A robot base carries an 8.4 kg battery that must lift straight out by hand, yet stay put when the base hits something. One of these parts stands at each rear corner of the battery; the same part should serve left and right.

- Datum: the battery's centre line, its rear face and the aluminium ledge beneath.
- At its foot the battery is 174 mm wide and 165 mm long, and stands on pads 4 mm thick. It needs 1 to 2 mm of play a side.
- The ledge runs from 67.7 to 115.3 mm off the centre line. Nothing may rise more than 34 mm above it.
- Collision at 3 g: 250 N sideways on one part, or 125 N rearward on each.
- A 25 mm strap must be able to hold the battery down at mid-length when the base is carried.
- Dry indoor use; 20 a year.

A corner that stops the battery both sideways and rearward is a strip with one fold. I cut it from 3 mm 5052-H32, which takes the 3 mm inside radius and can be welded to the ledge, then fold and tumble it.

The strip is 18 mm high, so it covers the lowest 14 mm of the battery above its pads. The long side is 150 mm. The hook reaches 21 mm inward and ends at the ledge's inner edge, so its whole foot can be welded. Play is 1.75 mm a side.

The hook is the weak place. The battery is 125 mm tall, so at 3 g it tips against the strip's top edge. A push of 125 N, 18 mm up, gives 2,250 N mm over 24 × 3² / 6 = 36 mm³, or 62.5 MPa; annealed 5052 yields at 65 MPa or more, so the hook holds, with hardly anything in hand.

A 27 × 4 mm slot takes the strap, level with the battery's middle. It lies at half the strip's height, so the part can be turned over to serve the other side.

CAD program (CadQuery, mm):

```python
"""Battery cleat. From its inside corner at half its height, which lies 88.75 off the battery's centre line, 1.75 behind its rear face and 9 above the ledge; turned over, it serves the other side."""

import cadquery as cq

FRAME_FRONT = 33
BAR_T = 6
BATTERY_L = 166
CUSHION_T = 4
CLEAT_L, CLEAT_HOOK, CLEAT_H, CLEAT_T, CLEAT_PLAY = 150, 21, 18, 3, 1.25  # the play is counted from the battery's body of 175 x 166; its foot is 1 smaller each way, so there it is 1.75
STRAP_SLOT = (27, 4)  # in each cleat, for a strap of 25 when the base is carried with the battery aboard
BATTERY_Y = FRAME_FRONT - BAR_T - CUSHION_T - CLEAT_PLAY - BATTERY_L / 2
CLEAT_Y = BATTERY_Y - BATTERY_L / 2 - CLEAT_PLAY

strap_slot = (
    cq.Workplane("YZ")
    .center(BATTERY_Y - CLEAT_Y, 0)
    .slot2D(*STRAP_SLOT)
    .extrude(CLEAT_T)
)

result = (
    cq.Workplane("XY")
    .polyline([
        (0, 0),
        (0, CLEAT_L),
        (CLEAT_T, CLEAT_L),
        (CLEAT_T, -CLEAT_T),
        (-CLEAT_HOOK, -CLEAT_T),
        (-CLEAT_HOOK, 0),
    ])
    .close()
    .extrude(CLEAT_H / 2, both=True)
    .edges(cq.selectors.NearestToPointSelector((0, 0, 0)))
    .fillet(CLEAT_T)
    .edges(cq.selectors.NearestToPointSelector((CLEAT_T, -CLEAT_T, 0)))
    .fillet(2 * CLEAT_T)
    .cut(strap_slot)
)
```
